Two air hoses from a robot, at up to 0.7 MPa, must each feed four grippers on a take-out tool, without the two circuits ever joining. The distributor stands on an 8 mm plate with two M4 threads, 15 mm apart; two rows of grippers leave a space 61 mm wide, centred on the threads' midpoint, for the distributor with its side fittings, and from 7.5 mm below that midpoint to 68.5 mm above it no gripper stands at either side. The supplies arrive from above, parallel to the plate. Inlet fittings have M5 threads and 7 mm hexagons, the eight outlet fittings have M3 × 0.5 threads, 4.5 mm hexagons and 1.5 mm bores, stand out 8 mm with their washers and should face sideways, four to each side, and 40 distributors a year will work in dry air at up to 50 °C.

Two parallel galleries in one block keep the circuits apart. I mill it from 6061-T6, 30 × 60 × 15 mm, and drill both galleries from the upper end. They are 4.2 mm in diameter, the tapping size for M5, so one drill makes gallery and inlet. Each has 13.9 mm² of area against 7.1 mm² for its four outlet bores.

The galleries stop blind after 43 mm, so nothing needs plugging. Both M4 screws sit below those ends, with their heads sunk 5.5 mm, and no screw hole comes near the air.

Outlets follow at a 10 mm pitch, which leaves 4.8 mm between the hexagons' corners for a spanner. The block and its side fittings span about 46 mm, within the 61 mm available. That leaves 7.5 mm at each side, too little for a hose to turn in, but the outlets sit 12.5 to 42.5 mm above the threads' midpoint, where the sides are open, and the hoses can bend away. The walls are 5.4 mm thick to take the outlet threads; at 0.7 MPa their stress is negligible.

The part in FreeCAD (millimetres):

```python
"""Manifold. Two blind galleries, each with one inlet and four outlets.

The origin is the middle of the lower end, on the plate's face, 7.5 mm below the midpoint of the two M4 threads; y points up, z away from the plate.
"""

import math
import FreeCAD as App
import Part
from FreeCAD import Vector

EDGE = 0.5
M4_CLEAR = 4.5
MANIFOLD_L = 60
MANIFOLD_W = 30
MANIFOLD_R = 2
MANIFOLD_T = 15
GALLERY_X, MANIFOLD_FIX, OUTLET_PITCH = 7.5, 7.5, 10
OUTLETS = [MANIFOLD_L - OUTLET_PITCH * k for k in (1, 2, 3, 4)]  # M3 x 0.5
GALLERY_D, GALLERY_L, INLET_THREAD, OUTLET_THREAD = 4.2, 43, 5.5, 4  # M5 inlets
MANIFOLD_SINK_D, MANIFOLD_SINK = 8, 5.5


def drilled(body, mouths, way, d, depth, point=140):
    """Drills from each mouth along `way`: the full diameter to `depth`, then the drill's point."""
    tip = d / 2 / math.tan(math.radians(point / 2))
    for mouth in mouths:
        body = body.cut(Part.makeCylinder(d / 2, depth, mouth, way))
        if point < 180:
            body = body.cut(Part.makeCone(d / 2, 0, tip, mouth + way * depth, way))
    return body


def tapped(body, mouths, way, d, pitch, thread, depth):
    body = drilled(body, mouths, way, d - pitch, depth)
    return drilled(body, mouths, way, d, thread, 180)


middle = MANIFOLD_T / 2
manifold = Part.makeBox(MANIFOLD_W, MANIFOLD_L, MANIFOLD_T, Vector(-MANIFOLD_W / 2, 0, 0))
manifold = manifold.makeFillet(MANIFOLD_R, [e for e in manifold.Edges if e.BoundBox.ZLength > MANIFOLD_T / 2])
fixings = [Vector(s * GALLERY_X, MANIFOLD_FIX, MANIFOLD_T) for s in (-1, 1)]
down = Vector(0, 0, -1)
manifold = drilled(manifold, fixings, down, M4_CLEAR, MANIFOLD_T, 180)
manifold = drilled(manifold, fixings, down, MANIFOLD_SINK_D, MANIFOLD_SINK, 180)
manifold = manifold.makeChamfer(EDGE, [e for e in manifold.Edges if e.BoundBox.ZMin > MANIFOLD_T - EDGE])
for s in (-1, 1):
    manifold = tapped(manifold, [Vector(s * GALLERY_X, MANIFOLD_L, middle)], Vector(0, -1, 0), 5, 5 - GALLERY_D, INLET_THREAD, GALLERY_L)
    manifold = tapped(manifold, [Vector(s * MANIFOLD_W / 2, y, middle) for y in OUTLETS], Vector(-s, 0, 0), 3, 0.5, OUTLET_THREAD, MANIFOLD_W / 2 - GALLERY_X)

result = manifold
Part.show(result)
```
